A lifting screw hangs from a ball bearing, 35 mm across, let into the top of an aluminium block so that both are level. In normal lifting the load presses the bearing down onto its shoulder. If the fork is driven hard onto its lower stop, the screw pushes up with as much as 6.5 kN, and this part must keep the bearing in. All sizes are from the screw's axis and the block's top. The block offers four M4 threads at ±18, ±18 mm. A turning washer, 28 mm across, stands on the inner ring with a lock nut above it. The underside of a turning pulley boss, 33 mm across, is 7 mm up. Sliding rods with 32 mm heads stand 55 mm to each side, and the block is 64 mm wide. Quantity: 800 a year.

There are 7 mm under the pulley, and screw heads need about 2, so a flat plate is the simplest answer. I cut it from 4 mm S700MC by laser, tumble the edges and zinc it.

The hole is 30 mm. It leaves 1 mm all round the turning washer and still laps the bearing's outer ring by 2.5 mm. Outside, a 50 mm square with 7 mm corners gives the screw holes enough edge and stays on the block, well away from the rods.

Four 4.5 mm holes match the threads. At 6.5 kN each screw holds 1.6 kN, about 8 mm outside the ring's edge. Across a corner some 36 mm wide this bends the plate to roughly 135 MPa. The weak place is the middle of each side, where the hole leaves only 10 mm. Half the ring pushes with 3.25 kN, on average 11 mm from the middle line, and two screws hold it at 18 mm. That puts 22 N m on 20 mm of plate, or roughly 420 MPa, and S700MC yields at 700. Tight screws clamp the corners and ease this, but I don't count on it.

A cap of 3 mm S355 could bend for good in a hard stop: it would see roughly 740 MPa there, twice the 355 MPa at which it yields. At 4 mm S355 would still yield, so the sheet has to be both thicker and stronger. The screw heads end about 6 mm up, still below the pulley.

CAD program (build123d, mm):

```python
"""Bearing cap."""

from build123d import *

SHEET = 4  # S700MC; 3 mm S355 would yield beside the hole in a hard stop
CLEAR = {3: 3.4, 4: 4.5, 5: 5.5, 6: 6.6, 8: 9}
SIDES = (1, -1)
JACK_BEARING = (15, 35, 15.9)  # 3202


def four(x, y, about=(0, 0)):
    return [(about[0] + i * x, about[1] + j * y) for j in SIDES for i in SIDES]


RETAINER_BOLTS = four(18, 18)


def level(z):
    return Plane.XY.offset(z)


def discs(plane, points, diameter):
    with BuildSketch(plane) as shape:
        with Locations(*points):
            Circle(diameter / 2)
    return shape.sketch


def panes(plane, points, width, height, radius=0):
    with BuildSketch(plane) as shape:
        with Locations(*points):
            RectangleRounded(width, height, radius) if radius else Rectangle(width, height)
    return shape.sketch


def cut(sketch, depth):
    """Sinks the sketch into the piece, against its plane's normal."""
    extrude(sketch, amount=-depth, mode=Mode.SUBTRACT)


def holes(plane, points, diameter, depth):
    cut(discs(plane, points, diameter), depth)


with BuildPart() as cap:
    extrude(panes(level(0), [(0, 0)], 50, 50, 7), amount=SHEET)
    holes(level(SHEET), [(0, 0)], JACK_BEARING[1] - 5, SHEET)
    holes(level(SHEET), RETAINER_BOLTS, CLEAR[4], SHEET)

result = cap.part
```
